This part turns a 29-cell pill tray one cell at a time, at up to 0.18 N m, on a bearing 65 across that lies from z −6.7 to 0.3, with z forward from the drum's centre. An 18-tooth pinion of module 0.8 runs 39.2 off the axis from z 3.1 to 9.1, a leaf spring clicks onto a face at z 9.3 and radius 52.3, an infrared slot sensor 13.2 wide, with a slot of 5, straddles radius 63.6 from z 5.4 forward, and a Hall sensor at radius 57, z 6.4 looks inward for a 4 × 2 magnet; a fixed plate begins at z 10.7. The tray, bore 112.5 from z 2.3 back to −14 with a keyway 4.3 wide, must pull off by hand for washing; 100 go out each year. Counted anticlockwise from the right, as seen from the front, the leaf spring is at 270°, the slot sensor at 154.5° and the Hall sensor at 176.5°, which must find the magnet when the keyway is at 270°.

The pinion's offset fixes an internal ring of 116 teeth, which is exactly four a cell. The tooth load is only 0.18 / 0.0464 = 4 N, so sintered PA12 does, and one print can hold everything that must agree with the cells: teeth, 29 notches 0.7 deep and 29 flags 2 thick. The nylon is filled with carbon black, because white nylon lets infrared through.

The bearing seat is printed undersize and bored to 65. It is 6.8 deep, so the ring stands 0.2 proud under three screws with wide washers. The tray slides on a pilot of 112, loose enough for a hand, and a 4 mm key drives it. Three catches, 1.3 thick and slit free of the pilot, hook 0.7 behind the tray and let go to a pull.

CAD program (CadQuery, mm):

```python
"""Ring gear, as finished; with stock at 0.5 it is the print, before the bearing's seat is turned."""

import math
import cadquery as cq

PLAY, LEAD_IN = 0.3, 0.4  # between printed pieces
USB_ANGLE = 154.5
INSERT_D = 4
INSERT_DEPTH = 5
CELLS = 29
WHEEL_FRONT = 2.3
OUTLET_ANGLE = 270
PILOT_R = 56
PILOT_BACK = -5
SLEEVE_BACK = -14
DRIVE_KEY = (4, 4)
TRAY_PLAY = 0.25  # a side: the tray slides off the pilot by hand
CATCH_T, CATCH_ARC, CATCH_BARB = 1.3, 10, 0.7  # three catches hold the tray, and let go to a pull
MODULE = 0.8
RING_TEETH = 116
BACKLASH = 0.2
RING_R, RING_FRONT, WEB_T = 55, WHEEL_FRONT + 7, 2
FLAG_R, FLAG_T, FLAG_W, FLAG_H = 63.6, 2, 4, 6.2  # the ring gear's nylon is filled with carbon black, which stops the index sensor's infrared
DETENT_R, NOTCH_R, NOTCH_DEPTH = 52.3, 1.7, 0.7
HOME_ANGLE = 22
HOME_Z = 6.4
MAGNET_D = 4
MAGNET_T = 2
BEARING_D = 65
BEARING_W = 7
BEARING_LAND = 2
BEARING_NIP = 0.2
BEARING_FRONT = WHEEL_FRONT - WEB_T
BEARING_BACK = BEARING_FRONT - BEARING_W
SEAT_BACK = BEARING_BACK + BEARING_NIP
RING_SCREW_R = 35.8
RING_SCREW_START = 30
BOSS_D = 8
LEAF_W = 4


def sin(angle):
    return math.sin(math.radians(angle))


def cos(angle):
    return math.cos(math.radians(angle))


def polar(r, angle):
    return r * cos(angle), r * sin(angle)


def spaced(r, count, start):
    """Points evenly round the drum's axis."""
    return [polar(r, start + 360 * k / count) for k in range(count)]


RING_SCREWS = spaced(RING_SCREW_R, 3, RING_SCREW_START)


def level(z):
    """A workplane at a height."""
    return cq.Workplane("XY", origin=(0, 0, z))


def revolved(*points, arc=360):
    """A closed outline in r and z, revolved about the drum's axis."""
    return cq.Workplane("XZ").polyline(points).close().revolve(arc, (0, 0, 0), (0, 1, 0))


def gear(plane, module, teeth, thin, addendum=1, dedendum=1.25):
    """An involute wheel of 20 degrees, with a tooth along x; thin comes off each tooth at the pitch circle."""
    pitch = module * teeth / 2
    base, tip, root = pitch * cos(20), pitch + addendum * module, pitch - dedendum * module
    involute = lambda r: math.sqrt(r * r - base * base) / base - math.acos(base / r)
    half = lambda r: math.degrees((math.pi * module / 2 - thin) / 2 / pitch + involute(pitch) - involute(r))
    flank = (2 * root + tip) / 3 + 0.1 * module
    step = 360 / teeth
    outline = plane.moveTo(*polar(root, -half(root)))
    for k in range(teeth):
        mid = k * step
        if k:
            outline = outline.lineTo(*polar(root, mid - half(root)))
        outline = (
            outline.threePointArc(polar(flank, mid - half(flank)), polar(tip, mid - half(tip)))
            .lineTo(*polar(tip, mid + half(tip)))
            .threePointArc(polar(flank, mid + half(flank)), polar(root, mid + half(root)))
        )
    return outline.close()


def radial(r, angle, z):
    """A plane that touches a circle of the drum: z outward, x round the drum, y forward."""
    return cq.Plane(origin=(*polar(r, angle), z), xDir=(*polar(1, angle + 90), 0), normal=(*polar(1, angle), 0))


stock = 0

rim, end = FLAG_R + FLAG_T / 2 + 0.2, SEAT_BACK - stock
flange, bore, skirt = WHEEL_FRONT + 1.4, BEARING_D / 2, PILOT_R - CATCH_T
shoulder, barb = BEARING_D / 2 - BEARING_LAND, PILOT_R + TRAY_PLAY + CATCH_BARB

# rim, flange, pilot, web and hub
ring = revolved(
    (shoulder, WHEEL_FRONT), (RING_R - 10, WHEEL_FRONT), (RING_R - 10, RING_FRONT), (RING_R, RING_FRONT), (RING_R, flange), (rim, flange),
    (rim, WHEEL_FRONT), (PILOT_R, WHEEL_FRONT), (PILOT_R, PILOT_BACK + LEAD_IN), (PILOT_R - LEAD_IN, PILOT_BACK), (skirt, PILOT_BACK), (skirt, BEARING_FRONT),
    (bore + 2.5, BEARING_FRONT), (bore + 2.5, end), (shoulder, end),
)

# their screws' washers clamp the bearing's outer ring
ring = ring.union(level(end).pushPoints(RING_SCREWS).circle(BOSS_D / 2).extrude(BEARING_FRONT - end))

# the bearing's seat, with a lead-in
seat_r, seat_front = bore - stock, end + BEARING_W - BEARING_NIP
ring = ring.cut(revolved((0, end), (seat_r + PLAY, end), (seat_r, end + PLAY), (seat_r, seat_front), (0, seat_front)))
ring = ring.cut(level(SEAT_BACK).pushPoints(RING_SCREWS).circle(INSERT_D / 2).extrude(INSERT_DEPTH + 1))

teeth = gear(level(WHEEL_FRONT), MODULE, RING_TEETH, -BACKLASH / 2, addendum=1.25, dedendum=0.85)
ring = ring.cut(teeth.extrude(RING_FRONT))

# a flag a cell for the index sensor
ring = ring.union(level(flange).polarArray(FLAG_R, USB_ANGLE, 360, CELLS).rect(FLAG_T, FLAG_W).extrude(FLAG_H))

# a notch a cell for the detent
notch_l = LEAF_W + 2
notch = cq.Solid.makeCylinder(NOTCH_R, notch_l, cq.Vector(-notch_l / 2, 0, 0), cq.Vector(1, 0, 0))
ring = ring.cut(
    level(RING_FRONT - NOTCH_DEPTH + NOTCH_R)
    .polarArray(DETENT_R, OUTLET_ANGLE, 360, CELLS)
    .eachpoint(lambda loc: notch.moved(loc), True)
)

# the home magnet's pocket
ring = ring.cut(
    cq.Workplane(radial(RING_R, USB_ANGLE + HOME_ANGLE, HOME_Z)).circle(MAGNET_D / 2 + 0.1).extrude(-(MAGNET_T + 0.1))
)

# the key that drives the tray
ring = ring.union(
    level(PILOT_BACK + 1)
    .polarArray(PILOT_R - LEAD_IN, OUTLET_ANGLE, 360, 1)
    .box(DRIVE_KEY[0] + LEAD_IN, DRIVE_KEY[1], WHEEL_FRONT - PILOT_BACK - 1, centered=(False, True, False))
)

# catches, slit free of the pilot
tip = SLEEVE_BACK - 3 * CATCH_BARB - LEAD_IN
slit = revolved(
    (skirt - 1, PILOT_BACK), (barb, PILOT_BACK), (barb, BEARING_FRONT), (skirt - 1, BEARING_FRONT),
    arc=CATCH_ARC + 2,
)
catch = revolved(
    (skirt, BEARING_FRONT), (PILOT_R, BEARING_FRONT), (PILOT_R, SLEEVE_BACK + TRAY_PLAY),
    (barb, SLEEVE_BACK - CATCH_BARB), (PILOT_R - PLAY, tip), (skirt, tip),
    arc=CATCH_ARC,
)
for start in (OUTLET_ANGLE + 60 - CATCH_ARC / 2 + 120 * k for k in range(3)):
    ring = ring.cut(slit.rotate((0, 0, 0), (0, 0, 1), start - 1))
    ring = ring.union(catch.rotate((0, 0, 0), (0, 0, 1), start))

result = ring
```
